- Housing of an underwater lamp for 3 MPa outside pressure; 960 a year, in sea water.
- Front: a 14 W LED disc 20 mm across with a 20.8 mm reflector, together 4.85 mm deep, behind a glass of 28 × 4 mm. A bezel holds the glass with four M2 screws on a 33.5 mm circle.
- Rear: a driver disc 22 mm across and its wire loop, 6.5 mm deep. The cap enters the bore by 1.5 mm with a 23.9 mm pilot and has the same four screws.
- Two wires join LED and driver, through a hole in each disc 6 mm from its centre.
- Side: two M4 screws, 20 mm apart along the beam, clamp it to a pad of 28 × 12 mm and set its aim. They enter by 9.5 mm.
- The LED's heat must reach the water.
- The glass varies slightly in thickness.

I turn the body from 6061-T6 bar, which carries the LED's heat straight to the water, then mill the side flat and anodise it.

The M4 holes must not leak into either chamber, so the middle stays solid for 27 mm: 20 between screws, 4 of thread and 1.5 mm of wall at each end. The holes are blind, 12.5 mm deep. One 4 mm hole on the far side of the axis carries the wires.

The ends are 38.5 mm across, which leaves 1.5 mm outside each M2 thread and at least 1 mm inside it. The waist narrows to 34 mm, with a flat for the pad.

Glass and cap each seal on a 1.5 mm O-ring in a groove 1.15 mm deep, a squeeze of 23 per cent. The glass seat is 5.15 mm deep. That leaves 1.15 mm over the glass for a second O-ring under the bezel, which takes up the variation.

The part in FreeCAD (millimetres):

```python
"""Lamp body."""

import math
import FreeCAD as App
import Part
from FreeCAD import Vector

LAMP_D, LAMP_WAIST, LAMP_LONG, LAMP_PCD = 38.5, 34, 52, 33.5
BEZEL_T = 2.5
LAMP_CAP_T = 4.5
LAMP_FLANGE = 5
GLASS_D, GLASS_T, LED_BORE, LED_Z, DRIVER_BORE, DRIVER_Z = 28, 4, 21, -12.5, 24, -39.5  # inside of the lamp
LAMP_CORD, LAMP_SEALS, LAMP_GROOVE_W, LAMP_GROOVE_DEEP = 1.5, (23, 26), 2, 1.15
LAMP_WIRE_X = -6
LAMP_WIRE_D = 4
LAMP_END_HOLE = (4.2, 4.9)
LAMP_SIDE_HOLE = (11.2, 12.5)
LAMP_FLAT, LAMP_PIVOT, LAMP_ARM, LAMP_PAD = 15, 36, 20, (28, 12, 5)


def polar(r, angle):
    return r * math.cos(math.radians(angle)), r * math.sin(math.radians(angle))


def section(corners):
    """A face through corners, each as radius and height, to be revolved about z."""
    points = [Vector(r, 0, z) for r, z in corners]
    return Part.Face(Part.makePolygon(points + points[:1]))


LAMP_SCREWS = [polar(LAMP_PCD / 2, 45 + 90 * k) for k in range(4)]
LAMP_FRONT, LAMP_BACK = -BEZEL_T, LAMP_CAP_T - LAMP_LONG
GLASS_Z = LAMP_FRONT - LAMP_GROOVE_DEEP - GLASS_T
LAMP_STUDS_Z = (-LAMP_PIVOT, LAMP_ARM - LAMP_PIVOT)
GLASS_SEAT = GLASS_D + 0.4
LAMP_FLAT_LONG = LAMP_PAD[0] + 0.4


def lamp_outside():
    r, waist, slope = LAMP_D / 2, LAMP_WAIST / 2, (LAMP_D - LAMP_WAIST) / 2
    return [(r, LAMP_FRONT), (r, LAMP_FRONT - LAMP_FLANGE), (waist, LAMP_FRONT - LAMP_FLANGE - slope), (waist, LAMP_BACK + LAMP_FLANGE + slope), (r, LAMP_BACK + LAMP_FLANGE), (r, LAMP_BACK)]


seat = GLASS_SEAT / 2
body = section([(0, LED_Z), (LED_BORE / 2, LED_Z), (LED_BORE / 2, GLASS_Z), (seat, GLASS_Z), (seat, LAMP_FRONT), *lamp_outside(), (DRIVER_BORE / 2, LAMP_BACK), (DRIVER_BORE / 2, DRIVER_Z), (0, DRIVER_Z)]).revolve(Vector(0, 0, 0), Vector(0, 0, 1), 360)

for z, bore, way in ((GLASS_Z, LAMP_SEALS[0], -1), (LAMP_BACK, LAMP_SEALS[1], 1)):
    at, along = Vector(0, 0, z), Vector(0, 0, way)
    outer = Part.makeCylinder((bore + LAMP_CORD + LAMP_GROOVE_W) / 2, LAMP_GROOVE_DEEP, at, along)
    inner = Part.makeCylinder((bore + LAMP_CORD - LAMP_GROOVE_W) / 2, LAMP_GROOVE_DEEP, at, along)
    body = body.cut(outer.cut(inner))

body = body.cut(Part.makeCylinder(LAMP_WIRE_D / 2, LAMP_LONG, Vector(LAMP_WIRE_X, 0, LAMP_BACK)))

for x, y in LAMP_SCREWS:
    for z, way in ((LAMP_FRONT, -1), (LAMP_BACK, 1)):
        at, along = Vector(x, y, z), Vector(0, 0, way)
        body = body.cut(Part.makeCylinder(2 / 2, LAMP_END_HOLE[0], at, along))
        body = body.cut(Part.makeCylinder(1.6 / 2, LAMP_END_HOLE[1], at, along))

# flat for the pad
body = body.cut(Part.makeBox(LAMP_D, LAMP_D, LAMP_FLAT_LONG, Vector(LAMP_FLAT, -LAMP_D / 2, sum(LAMP_STUDS_Z) / 2 - LAMP_FLAT_LONG / 2)))

for z in LAMP_STUDS_Z:
    at, along = Vector(LAMP_FLAT, 0, z), Vector(-1, 0, 0)
    body = body.cut(Part.makeCylinder(4 / 2, LAMP_SIDE_HOLE[0], at, along))
    body = body.cut(Part.makeCylinder(3.3 / 2, LAMP_SIDE_HOLE[1], at, along))

result = body.removeSplitter()
Part.show(result)
```
